Background: the rear half of the round cover at the base of a delivery robot. It comes off for battery changes.

Requirements (mm; heights above the floor, angles from the middle of the rear):
- Continue the front half's outer radius of 270, from height 30 to 190. Inside, the floor plate reaches radius 263, and from height 180 up a liner reaches 265.5.
- Clear a charging block 108 wide and 54 high, centred at 107.
- Accept a 22 mm panel switch and a 22 mm panel socket at ±42°, height 150.
- Accept three twin-eye sensors, each with two 21 mm lobes 20 apart, at 0° and ±22°, height 152.
- Meet M4 brackets at ±20° and ±66°, height 64, and M3 inserts at ±87.5°, height 162. All screws go in from outside.
- Survive chair legs and wet mops.
- 200 a year, with no mould.

A half cylinder can be made from flat sheet, and that settles the process. The blank is routed from 3 mm white ABS with most of its openings, then bent hot over a half-round form. A laser would char the edges and draw poisonous fumes from the ABS, hydrogen cyanide among them. A 4 mm cutter leaves a radius of 2 mm in the window's corners, which are drawn square; that still clears the charging block and makes cracks less likely. One simple form replaces a mould more than half a metre wide.

The wall lies between radius 267 and 270, so 4 mm remains to the floor plate and 1.5 mm to the liner. Its arc is 0.5 mm short of a half circle, which leaves a fine seam.

The charging block gets 1 mm all round. Above its window a band of about 6 mm remains under the middle sensor, the skirt's weakest place.

The four M4 holes are plain. The two at the seams are countersunk for M3 after bending, in a jig, so that the heads lie flush where the halves meet.

The model, in CadQuery:

```python
"""Rear skirt."""

from math import asin, cos, degrees, radians, sin
import cadquery as cq

SIDES = (1, -1)
CLEAR = {3: 3.4, 4: 4.5, 5: 5.5, 6: 6.6, 8: 9}
CSK_D = {3: 6.8, 4: 9}  # ISO 10642
PANEL_HOLE = 22.3  # IEC 60947-5-1, 22 mm
BASE_R, SKIN = 270, 3
SKIRT_Z = 30
SLOT_Z = 190
SEAM_GAP = 0.5  # the halves meet at the sides
HALF_ARC = 180 - degrees(SEAM_GAP / BASE_R)
SKIRT_BRACKETS = (-66, -20, 20, 66)
SKIRT_SCREW_Z = 64
TAB_Z = 162
TAB_SCREW = 2.5
SONAR_PITCH = 20
SONAR_BODY = 21
REAR_SONAR_ANGLES, REAR_SONAR_Z = (-22, 0, 22), 152  # they watch the way to the dock
CONTACT_Z = 107
CONTACT_PAD = (108, 54, 26)
SWITCH_ANGLE, SWITCH_Z = 42, 150


def radial(angle, r, z):
    """A workplane on the base that faces outward, at an angle from the rear."""
    a = radians(angle)
    return cq.Workplane(
        cq.Plane(
            origin=(-r * sin(a), r * cos(a), z),
            xDir=(-cos(a), -sin(a), 0),
            normal=(-sin(a), cos(a), 0),
        )
    )


def pair(pitch):
    return [(side * pitch / 2, 0) for side in SIDES]


def countersink(d, mouth, depth, place):
    """A cutter for a hole below the place, opened to mouth at 90 degrees."""
    rise = 1  # the cone runs on past the skin
    cutter = (
        cq.Workplane("XZ")
        .polyline(
            [
                (0, rise),
                (mouth / 2 + rise, rise),
                (d / 2, -(mouth - d) / 2),
                (d / 2, -depth),
                (0, -depth),
            ]
        )
        .close()
        .revolve(360, (0, 0, 0), (0, 1, 0))
    )
    return cutter.val().moved(cq.Location(place.plane))


def twin(d):
    """Two round lobes at the pitch of an ultrasonic pair."""
    return (
        cq.Sketch()
        .push(pair(SONAR_PITCH))
        .circle(d / 2)
        .reset()
        .rect(SONAR_PITCH, d * 0.6)
        .clean()
    )


REAR_SONARS = [radial(a, BASE_R, REAR_SONAR_Z) for a in REAR_SONAR_ANGLES]
SKIRT_SCREWS = [radial(a, BASE_R, SKIRT_SCREW_Z) for a in SKIRT_BRACKETS]
SEAM_SCREWS = [radial(-side * (90 - TAB_SCREW), BASE_R, TAB_Z) for side in SIDES]


def arc_wall(r, t, z0, z1, arc, middle):
    """A piece of a cylinder's wall, over arc degrees about the direction middle."""
    return (
        cq.Workplane("XZ")
        .moveTo(r - t / 2, (z0 + z1) / 2)
        .rect(t, z1 - z0)
        .revolve(arc, (0, 0, 0), (0, 1, 0))
        .rotate((0, 0, 0), (0, 0, 1), middle - arc / 2)
    )


window = 2 * degrees(asin((CONTACT_PAD[0] / 2 + 1) / (BASE_R - SKIN)))
skirt = arc_wall(BASE_R, SKIN, SKIRT_Z, SLOT_Z, HALF_ARC, 90).cut(
    arc_wall(
        BASE_R + 1,
        SKIN + 2,
        CONTACT_Z - CONTACT_PAD[1] / 2 - 1,
        CONTACT_Z + CONTACT_PAD[1] / 2 + 1,
        window,
        90,
    )
)
for side in SIDES:
    place = radial(side * SWITCH_ANGLE, BASE_R, SWITCH_Z)
    skirt = skirt.copyWorkplane(place).pushPoints([(0, 0)]).hole(PANEL_HOLE, 10)
for place in REAR_SONARS:
    skirt = skirt.copyWorkplane(place).placeSketch(twin(SONAR_BODY + 0.6)).cutBlind(-2 * SKIN)
for place in SKIRT_SCREWS:
    skirt = skirt.copyWorkplane(place).pushPoints([(0, 0)]).hole(CLEAR[4], 2 * SKIN)
for place in SEAM_SCREWS:
    skirt = skirt.cut(countersink(CLEAR[3], CSK_D[3], 2 * SKIN, place))

result = skirt
```
